- Completes one side of a tall hood over a label applicator's moving rail.
- Datum: the lower end of the edge where the hood's short side wall stops. Sizes run back and up from there.
- The hood is stainless sheet, 1.5 mm thick and 280 mm high, and its opposite wall reaches 76 mm back. The joint should not show.
- An inner support has M4 threads 27.5 and 57.5 mm back, 10 mm up.
- Behind the wall, a stop is clamped by an M4 socket screw that takes a 3 mm hexagon key. The screw lies 33 mm back and can stand anywhere from 30.5 to 230.5 mm up. It must be reached with the hood on.
- The hood is wiped down often; dust is about.

The wall continues a hood that already exists in sheet, so it takes the same stainless 304 at 1.5 mm. A flat blank, 76 x 280 mm, is laser cut and butt welded to the short wall. Equal thickness lets the seam be ground flush and brushed until it blends in, and the bare stainless stands wiping without paint.

The stop's screw may be anywhere over 200 mm, so a single hole will not do. An upright slot follows the screw's whole path. It is 6 mm wide: a 3 mm key measures 3.5 mm over its corners and passes with room to tilt, while the opening stays too narrow for a finger.

Two 4.5 mm holes near the lower edge take the M4 screws into the support. The slot ends about 15 mm above them, which leaves a solid band where the wall is held. The free lower corner is rounded to 2 mm.

CAD program (FreeCAD, mm):

```python
"""Hood wall."""

import FreeCAD as App
import Part
from FreeCAD import Vector

X = Vector(1, 0, 0)
CLEARANCE = {2: 2.4, 3: 3.4, 4: 4.5, 5: 5.5}

STROKE = 200
MAST_Z1 = 232  # guide plate
RAIL_Y0, RAIL_Y1 = -76, -52
RAIL_Y = (RAIL_Y0 + RAIL_Y1) / 2
BUMPER_HIGH = 6
STOPPER_Z = MAST_Z1 + STROKE + BUMPER_HIGH + 0.5
STOPPER_Z0, STOPPER_Z1 = STOPPER_Z, STOPPER_Z + 14  # parked above the stroke
HOOD_SHEET = 1.5
HOOD_X1, HOOD_Y1, HOOD_Z0, HOOD_Z1 = 82, -14, 215, 495
HOOD_WALL_X0, HOOD_WALL_Y0 = HOOD_X1 - HOOD_SHEET, -90  # the U is too deep for the brake, so this wall is welded on
LUG_Z0, LUG_Z1 = 219, 231  # the hood stands on the guide plate alone and follows every setting
LUG_HEAD_Y0, LUG_HEAD_Y1 = -68.5, -26.5
KEY_SLOT = 6  # the stopper is set through it
LUG_Z = (LUG_Z0 + LUG_Z1) / 2


def slot(x, y, z0, z1, wide):
    """An upright slot face across X, with its end centres at z0 and z1."""
    r = wide / 2
    return Part.Face(Part.Wire([
        Part.LineSegment(Vector(x, y + r, z0), Vector(x, y + r, z1)).toShape(),
        Part.Arc(Vector(x, y + r, z1), Vector(x, y, z1 + r), Vector(x, y - r, z1)).toShape(),
        Part.LineSegment(Vector(x, y - r, z1), Vector(x, y - r, z0)).toShape(),
        Part.Arc(Vector(x, y - r, z0), Vector(x, y, z0 - r), Vector(x, y + r, z0)).toShape(),
    ]))


corner = Vector(HOOD_WALL_X0, HOOD_WALL_Y0, HOOD_Z0)
wall = Part.makeBox(HOOD_SHEET, HOOD_Y1 - HOOD_WALL_Y0, HOOD_Z1 - HOOD_Z0, corner)
lower_edge = [
    e for e in wall.Edges
    if abs(e.CenterOfMass.y - HOOD_Y1) < 0.01 and abs(e.CenterOfMass.z - HOOD_Z0) < 0.01
]
wall = wall.makeFillet(2, lower_edge)

y, z = RAIL_Y + 7, (STOPPER_Z0 + STOPPER_Z1) / 2
wall = wall.cut(slot(HOOD_WALL_X0, y, z - STROKE, z, KEY_SLOT).extrude(X * HOOD_SHEET))

for y in (LUG_HEAD_Y0 + 6, LUG_HEAD_Y1 - 6):
    wall = wall.cut(Part.makeCylinder(CLEARANCE[4] / 2, HOOD_SHEET, Vector(HOOD_WALL_X0, y, LUG_Z), X))

# The piece with the corner of its room as origin
result = wall.translated(corner * -1)
Part.show(result)
```
